At each leg of a wheel-legged platform, the upper end of a lifting cylinder pivots on the frame's vertical end face. From the middle of that 80 mm high face, the pivot lies 62 mm out and 49 mm up, and the deck's top is 45 mm up; 9 mm holes, 20 mm to each side, above and below, lead to M8 threads 40 mm behind the face. The cylinder's eye is 16 mm wide with its shims and widens to 40 mm diameter at 17 mm from the pivot; it turns on a 10 mm pin with 26.4 mm between head and circlip, and hangs 14° to 69° below horizontal. It pushes with up to 6.4 kN, worst at 24°, and pulls with 2.1 kN, in dry, dusty air. Eight are needed a year.

The pivot stands high and far out, so the push both lifts the bracket and bends it inward. I mill it in one piece from 6061-T6, because eight a year justify no casting pattern, and ream both cheeks in line.

The cheeks stand 16.2 mm apart for the eye and are 5 mm thick, which makes 26.2 mm across for the pin. Their ends have a 14 mm radius, which clears the cylinder's shoulder at 17 mm. Bearing pressure is 6.4 kN / (2 x 5 x 10) = 64 MPa.

At the root the cheeks are 39 mm deep. The push at 24° gives (5.9 x 23.5 + 2.6 x 52) N m / 2,535 mm³ = 108 MPa, plus 15 MPa direct, about half of yield. An 8.5 mm fillet eases the lower root.

The 10 mm plate spreads the load over four M8 screws through the face, and its top edge ends level with the deck. It is anodised black.

The model, in CadQuery:

```python
"""Lift head. The origin is the middle of the frame's end face; x points up and z straight out from it."""

import math
import cadquery as cq

CLEAR = {3: 3.4, 4: 4.5, 5: 5.5, 6: 6.6, 8: 9}
RAIL_W = 40
RAIL_H = 80
GROOVE_Y = RAIL_W / 2  # each groove and core from the middle of the wide face
LIFT_OUT, LIFT_UP = 62, 9  # the lift cylinder's upper pin, outside the end rail and above it


class Lug:
    """A milled pivot bracket: a plate as wide as the profile, with one tongue or two cheeks."""

    def __init__(self, ends, plate, pin, radius, roots, cheeks, bore, screws, screw=8):
        self.ends = ends  # of the plate, along x
        self.plate = plate
        self.pin = pin  # x, z
        self.radius = radius
        self.roots = roots  # where the flanks meet the plate
        self.cheeks = cheeks  # inner and outer face, from the middle
        self.bore = bore
        self.screws = screws
        self.screw = screw


def grid(xs, ys=(-GROOVE_Y, GROOVE_Y)):
    return [(x, y) for x in xs for y in ys]


LUG_FILLET, LEAD_IN = 8.5, 0.5
RAM_PIN = 10
RAM_CHEEKS = (8.1, 13.1)
LIFT_HEAD = Lug((-40, 45), 10, (RAIL_H / 2 + LIFT_UP, LIFT_OUT), 14, (6, 45), RAM_CHEEKS, RAM_PIN, grid((-GROOVE_Y, GROOVE_Y)))


def flank_top(lug, side):
    """Where the flank on that side runs into the round end."""
    dx, dz = lug.roots[side > 0] - lug.pin[0], lug.plate - lug.pin[1]
    turn = math.atan2(dz, dx) + side * math.acos(lug.radius / math.hypot(dx, dz))
    return lug.pin[0] + lug.radius * math.cos(turn), lug.pin[1] + lug.radius * math.sin(turn)


lug = LIFT_HEAD
inner, outer = lug.cheeks

cheeks = (
    cq.Workplane("XZ", origin=(0, outer, 0))
    .moveTo(lug.ends[0], 0)
    .lineTo(lug.ends[1], 0)
    .lineTo(lug.roots[1], lug.plate)
    .lineTo(*flank_top(lug, 1))
    .threePointArc((lug.pin[0], lug.pin[1] + lug.radius), flank_top(lug, -1))
    .lineTo(lug.roots[0], lug.plate)
    .lineTo(lug.ends[0], lug.plate)
    .close()
    .extrude(2 * outer)
    .edges(cq.selectors.NearestToPointSelector((lug.roots[0], 0, lug.plate)))
    .fillet(LUG_FILLET)
    .cut(cq.Workplane("XY").box(200, 2 * inner, 200))
)

# the pin's bore, with a lead-in on the +y side
cheeks = (
    cheeks.copyWorkplane(cq.Workplane("ZX", origin=(0, outer, 0)))
    .pushPoints([(lug.pin[1], lug.pin[0])])
    .cskHole(lug.bore, lug.bore + 2 * LEAD_IN, 90)
)

plate = (
    cq.Workplane("XY")
    .moveTo(sum(lug.ends) / 2, 0)
    .rect(lug.ends[1] - lug.ends[0], RAIL_H)
    .pushPoints(lug.screws)
    .circle(CLEAR[lug.screw] / 2)
    .extrude(lug.plate)
)

result = plate.union(cheeks)
```
